- What it is: the robot character at the front of a self-righting toy, with a head, ears and arms that a child recognises.
- It stands on a 2.5 mm deck. From the middle of the foot, the deck has a slot 14.2 mm long at x = 0 and slots 5.4 mm long at x = ±11.9, all 2.5 mm wide.
- Two washer-head tapping screws, 2.3 × 7 mm, come up through the deck at x = ±3.8.
- The cradle rights itself by weight below its axle, 25 mm above the deck. Mass above that line works against it.
- Room: 68 mm between the side plates, 119 mm above the deck.
- Children lift the whole toy by the head: 106 g, or 1.04 N. The head also hits the floor when the toy tips.
- 20,000 a year.

Most of this character stands above the axle, where every gram costs righting moment. A single 2.5 mm plywood board gives the full outline for little mass, and the laser cuts any shape at the same set-up.

The board rises 105.6 mm to the antenna knobs. It is 51.2 mm across the ears and 56.8 mm across the claws, inside the 68 mm gap. Head, ears, claws and knobs are all rounded, since they meet hands and the floor.

The foot is 30 mm wide. Its middle tenon, 14 mm wide, has two slits of 1.6 mm in which the screws cut their threads; the straight pull of lifting puts about 0.5 N on each. This tenon stops 0.3 mm short of the deck's underside, so the screws pull the foot down.

A narrow tenon under each corner of the foot is 2.8 mm long. Its chamfered tip passes right through, so its full section bears on the whole thickness of the deck when the head is knocked.

CAD program (FreeCAD, mm):

```python
"""Figure."""

import math

import FreeCAD as App
import Part
from FreeCAD import Vector

PLY = 2.5  # the shop sets this to each batch of sheet as measured, so that the mortises stay snug
TENON = 8
TENON_L = PLY - 0.3  # ends under the face, so that the screw pulls the shoulder home
SLIT_W, SLIT_L = 1.6, 7.5
LEAD_IN = 0.3
FIGURE_SCREW_X = 3.8
FIGURE_TENON = 14
HEEL_X, HEEL_W = 11.9, 5.2  # a plain tenon under each corner of the foot
HEEL_L = PLY + LEAD_IN  # it bears on the deck's whole thickness
FOOT, HIP, ARMPIT, SHOULDER, NECK = (15, 0), (15.4, 11), (14, 33.8), (10, 62.6), (8, 73.5)
ELBOW, CUFF, WRIST, THUMB_ROOT = (18.8, 51.3), (24.6, 35.9), (17.6, 32.4), (23.5, 35)
CLAW = [(28.4, 32.9, 4), (28.4, 27, 1.5), (26, 26.6, 1.2), (21, 32.4, 0.7), (22.4, 23.6, 1.2), (17.2, 24, 3.5)]  # corners with their radii
HEAD_W, HEAD_CHIN, HEAD_TOP, HEAD_BULGE, HEAD_R = 41.2, 72.2, 97, 1.8, 5.5
EARS_W, EAR_H, EAR_Y, EAR_R = 51.2, 9.6, 85.7, 3
STALK = [(9, 95), (13.2, 95), (13.4, 102), (10.4, 102)]
KNOB, KNOB_W, KNOB_H = (12.5, 103), 7.8, 5.2


def polyline(*points):
    """The straight edges through (x, y) points."""
    return Part.makePolygon([Vector(x, y, 0) for x, y in points]).Edges


def arc(*points):
    """The arc through three (x, y) points."""
    return Part.Arc(*[Vector(x, y, 0) for x, y in points]).toShape()


def plate(edges):
    """The sheet inside a closed outline."""
    return Part.Face(Part.Wire(edges)).extrude(Vector(0, 0, PLY))


def rounded_outline(corners):
    """A closed outline through (x, y, radius) corners; radius 0 leaves a corner sharp."""
    points = [Vector(x, y, 0) for x, y, _ in corners]
    bends = []
    for i, (x, y, radius) in enumerate(corners):
        corner = points[i]
        back = (points[i - 1] - corner).normalize()
        ahead = (points[(i + 1) % len(points)] - corner).normalize()
        half_angle = back.getAngle(ahead) / 2
        reach = radius / math.tan(half_angle)
        middle = corner + (back + ahead).normalize() * (radius / math.sin(half_angle) - radius)
        bends.append((corner + back * reach, middle, corner + ahead * reach))
    edges = []
    for i, bend in enumerate(bends):
        edges.append(Part.LineSegment(bends[i - 1][2], bend[0]).toShape())
        if corners[i][2]:
            edges.append(Part.Arc(*bend).toShape())
    return edges


def slit_tenon(width=TENON, slits=(0,), length=TENON_L, slit_l=SLIT_L):
    """A tenon that points to +y from its shoulder at y = 0, and the slits that its screws cut into."""
    x = width / 2
    tenon = plate(polyline(
        (-x, 0), (x, 0), (x, length - LEAD_IN), (x - LEAD_IN, length),
        (-x + LEAD_IN, length), (-x, length - LEAD_IN), (-x, 0),
    ))
    cuts = [Part.makeBox(SLIT_W, slit_l, PLY, Vector(x - SLIT_W / 2, PLY - slit_l, 0)) for x in slits]
    return tenon, Part.makeCompound(cuts)


low, high = HEAD_CHIN + HEAD_BULGE, HEAD_TOP - HEAD_BULGE
head = plate([
    arc((-HEAD_W / 2, low), (0, HEAD_CHIN), (HEAD_W / 2, low)),
    *polyline((HEAD_W / 2, low), (HEAD_W / 2, high)),
    arc((HEAD_W / 2, high), (0, HEAD_TOP), (-HEAD_W / 2, high)),
    *polyline((-HEAD_W / 2, high), (-HEAD_W / 2, low)),
])
head = head.makeFillet(HEAD_R, [e for e in head.Edges if e.BoundBox.ZLength > PLY / 2])

body = plate([
    arc(FOOT, HIP, ARMPIT),
    *polyline(ARMPIT, WRIST, THUMB_ROOT, CUFF),
    arc(CUFF, ELBOW, SHOULDER),
    *polyline(SHOULDER, NECK, (0, NECK[1]), (0, 0), FOOT),
])
claw = plate(rounded_outline([(*WRIST, 0), *reversed(CLAW), (*THUMB_ROOT, 0)]))
stalk = plate(polyline(*STALK, STALK[0]))
x, y = KNOB
r = KNOB_H / 2
dx = KNOB_W / 2 - r
knob = plate([
    *polyline((x - dx, y - r), (x + dx, y - r)),
    arc((x + dx, y - r), (x + dx + r, y), (x + dx, y + r)),
    *polyline((x + dx, y + r), (x - dx, y + r)),
    arc((x - dx, y + r), (x - dx - r, y), (x - dx, y - r)),
])
half = body.multiFuse([claw, stalk, knob]).removeSplitter()

x, low, high = EARS_W / 2, EAR_Y - EAR_H / 2, EAR_Y + EAR_H / 2
ears = plate(rounded_outline([(-x, low, EAR_R), (x, low, EAR_R), (x, high, EAR_R), (-x, high, EAR_R)]))

tenon, slits = slit_tenon(FIGURE_TENON, (-FIGURE_SCREW_X, FIGURE_SCREW_X))
heel, _ = slit_tenon(HEEL_W, length=HEEL_L)
for shape in (tenon, slits, heel):
    shape.rotate(Vector(0, 0, 0), Vector(0, 0, 1), 180)

figure = half.multiFuse([
    half.mirror(Vector(0, 0, 0), Vector(1, 0, 0)),
    head,
    ears,
    tenon,
    heel.translated(Vector(-HEEL_X, 0, 0)),
    heel.translated(Vector(HEEL_X, 0, 0)),
])
figure = figure.cut(slits.Solids).removeSplitter()

result = figure
Part.show(result)
```
